- A 37-tooth gear for the third reduction of a servo, turning together with the pinion on its axis.
- Driven by: 11 teeth, module 0.4, 25 degrees, shifted out 0.5 module, 9.6 mm away.
- Turns with: a coaxial pinion of 11 teeth, module 0.5, 25 degrees, shifted out 0.35. Its top 3 mm is turned down to 6.1 mm across, chamfered and left soft.
- Heights from the wheel's underside: the next gear's top is at -0.3, the cover's ceiling at 3.3, and the output shaft's upper bearing, which overhangs the wheel, at 3.2. The cover's room is 15.8 mm across. The output shaft, 11 mm away, is 6.4 mm across beside the wheel.
- Torque: 2.2 N m in a short stall, 0.57 N m for good, both ways.
- Play matters here, as it shows at the output.
- Runs in grease. 1,500 a year.

Stall puts 2.2 N m / 7.4 mm = 300 N on the teeth, in a room only 15.8 mm across. That calls for case-hardened 16MnCr5, and for the full 3 mm of face that the pinion's stub offers. The blank is turned, broached, hobbed and hardened, and its faces are ground.

The 37 teeth are shifted in by half a module, as much as the driver is shifted out, which keeps the 9.6 mm centres. The tip circle comes to 15.2 mm, 0.3 clear of the room and 0.2 clear of the output shaft. I thin the teeth by only 0.007 mm, because this mesh is felt at the output.

A round press fit could slip under reversing torque. The hole is therefore toothed to suit the stub, 0.01 mm tight on its flanks and tips, with a lead-in at one end. The soft stub gives way as it enters the hard wheel.

The model, in FreeCAD:

```python
"""Third wheel, drawn upside down: z = 0 is its upper face in the servo, and the lead-in at z = 3 is on its underside, where the pinion's stub enters."""

import math
import FreeCAD as App
import Part
from FreeCAD import Vector


class Gear:
    """Involute spur teeth. A pinion's tips are cropped by so many modules, to leave a land that can take a case; inside its wheel they are turned down to the stub."""

    def __init__(self, module, teeth, shift, crop=0, stub_d=0, pressure=20, backlash=0.015):
        self.module = module
        self.teeth = teeth
        self.shift = shift
        self.crop = crop
        self.stub_d = stub_d
        self.pressure = pressure
        self.backlash = backlash

    @property
    def pitch_d(self):
        return self.module * self.teeth

    @property
    def tip_d(self):
        return self.pitch_d + 2 * self.module * (1 + self.shift - self.crop)

    @property
    def root_d(self):
        return self.pitch_d - 2 * self.module * (1.25 - self.shift)

    @property
    def socket_d(self):
        """The hole from which a wheel's socket for this pinion is broached; it clears the root fillets."""
        return round(self.root_d + 0.9 * self.module, 1)


SMALL_LEAD_IN = 0.2
HEAVY = {"pressure": 25, "backlash": 0.007}  # the last two meshes bear the most, and with their pins give most of the output's play
THIRD_WHEEL = Gear(0.4, 37, -0.5, **HEAVY)
THIRD_PINION = Gear(0.5, 11, 0.35, crop=0.1, stub_d=6.1, **HEAVY)
PRESS = 0.02
THIRD_FACE = 3


def teeth(gear, tip_d=None, less=0.0):
    """A gear's outline with a tooth on +X; less takes that much off every face."""
    angle = math.radians(gear.pressure)
    base = gear.pitch_d / 2 * math.cos(angle)
    root, tip = gear.root_d / 2 - less, (tip_d or gear.tip_d) / 2 - less
    thickness = gear.module * (math.pi / 2 + 2 * gear.shift * math.tan(angle)) - gear.backlash - 2 * less
    heel, pitch = root + 0.3 * gear.module, 2 * math.pi / gear.teeth
    foot = max(base, heel)
    middle = (foot + tip) / 2

    def half(r):
        roll = math.acos(base / max(r, base))
        return thickness / gear.pitch_d + math.tan(angle) - angle - math.tan(roll) + roll

    def point(r, turn):
        return Vector(r * math.cos(turn), r * math.sin(turn), 0)

    edges = []
    for i in range(gear.teeth):
        turn = i * pitch
        if foot > heel:
            edges.append(Part.LineSegment(*[point(r, turn - half(foot)) for r in (heel, foot)]).toShape())
        edges.append(Part.Arc(*[point(r, turn - half(r)) for r in (foot, middle, tip)]).toShape())
        edges.append(Part.Arc(*[point(tip, turn + side * half(tip)) for side in (-1, 0, 1)]).toShape())
        edges.append(Part.Arc(*[point(r, turn + half(r)) for r in (tip, middle, foot)]).toShape())
        if foot > heel:
            edges.append(Part.LineSegment(*[point(r, turn + half(foot)) for r in (foot, heel)]).toShape())
        edges.append(Part.Arc(
            point(heel, turn + half(foot)),
            point(root, turn + pitch / 2),
            point(heel, turn + pitch - half(foot)),
        ).toShape())
    return Part.Face(Part.Wire(edges))


def socket(pinion, height):
    """The toothed hole in a wheel that grips its pinion's stub."""
    hole = teeth(pinion, pinion.stub_d, less=PRESS / 2).extrude(Vector(0, 0, height))
    return hole.fuse(Part.makeCylinder(pinion.socket_d / 2, height)).removeSplitter()


def socket_room(its_pinion, height):
    """The toothed hole through a wheel, with a lead-in at the top."""
    lead_in = Part.makeCone(
        its_pinion.socket_d / 2,
        its_pinion.socket_d / 2 + SMALL_LEAD_IN,
        SMALL_LEAD_IN,
        Vector(0, 0, height - SMALL_LEAD_IN),
    )
    return socket(its_pinion, height).fuse(lead_in).removeSplitter()


gear = THIRD_WHEEL
face = THIRD_FACE
its_pinion = THIRD_PINION

piece = teeth(gear).extrude(Vector(0, 0, face))
piece = piece.cut(socket_room(its_pinion, face))

result = piece.removeSplitter()
Part.show(result)
```
